Before printing, the crew lines the machine up with a red laser cross on the wall. This part holds the laser module on the side of the moving print head.

- Module: a brass cylinder, 12 mm diameter and 35 mm long. It must be turned to level the cross, then locked.
- Mounting face: thin upright sheet with two M3 threads, 26 mm apart, one above the other. The beam runs parallel to the sheet, midway between the threads and 10 mm out.
- A sheet cover lies flat on the part's outer side, 20 mm from the mounting face, and is held by the same two screws. It leaves 44 mm of height and 48 mm along the beam.
- The head accelerates at 3 m/s² and stops harder than that. The aim must hold.
- 300 a year.

To keep its aim, the module needs a long, close bore and a lock that doesn't shift it. I mill a small block from 6061: 36 mm high, 20 mm deep and 24 mm along the beam. A folded clip would be cheaper, but would hold the cylinder only at its edges.

The bore is 12.2 mm, so the module turns by hand, and the block grips it over 24 of its 35 mm. An M3 thread from the outer side meets the bore through a 3.9 mm wall, and takes a set screw that locks the cross once it is level. A plain cover hides this screw, and taking the cover off frees the block too, so the cross can't be locked with the block clamped. I therefore ask the cover's designer for a 4 mm hole midway between its two screw holes, in line with the thread, to let the 1.5 mm key through.

Two 3.4 mm holes cross the block 13 mm above and below the beam. They leave 5.2 mm of metal beside the bore. The 20 mm depth puts the beam 10 mm out and gives the cover its seat, so two long screws clamp cover and block together. It is anodised black.

The part in build123d (millimetres):

```python
"""Pointer block, drawn on its side: the beam runs toward +z and leaves the block at z = 0, the height lies along x, and the cover's side is +y."""

from build123d import *

X, Y, Z = Vector(1, 0, 0), Vector(0, 1, 0), Vector(0, 0, 1)
ORIGIN = [(0, 0, 0)]
SIDES = (-1, 1)
CLEAR = {3: 3.4, 4: 4.5, 5: 5.5, 6: 6.6, 8: 9}
POINTER_BLOCK = (36, 20, 24)
POINTER_BORE = 12.2
POINTER_SCREW = 13
CUT = Mode.SUBTRACT
UPRIGHT = (Align.CENTER, Align.CENTER, Align.MIN)


def at(point, z=Z, x=None):
    """A place whose z, and x if given, point the ways named."""
    return Location(Plane(point, x_dir=x or (Y if abs(z.X) > 0.5 else X), z_dir=z))


def boss(points, way, d, length, mode=Mode.ADD):
    with Locations(*[at(point, way) for point in points]):
        Cylinder(d / 2, length, align=UPRIGHT, mode=mode)


def drill(points, way, d, depth):
    boss(points, way, d, depth, CUT)


def windows(plane, centres, width, height, r):
    """Rounded rectangles; slots, where r is half the narrow side."""
    with BuildSketch(plane) as sketch:
        with Locations(*centres):
            if 2 * r < min(width, height):
                RectangleRounded(width, height, r)
            else:
                SlotOverall(max(width, height), 2 * r, rotation=90 * (height > width))
    return sketch.sketch


width, depth, length = POINTER_BLOCK
with BuildPart() as holder:
    extrude(windows(Plane.XY, ORIGIN, width, depth, 2), -length)
    drill(ORIGIN, -Z, POINTER_BORE, length)
    drill([(s * POINTER_SCREW, -depth / 2, -length / 2) for s in SIDES], Y, CLEAR[3], depth)
    drill([(0, depth / 2, -length / 2)], -Y, 3, depth / 2)

result = holder.part
```
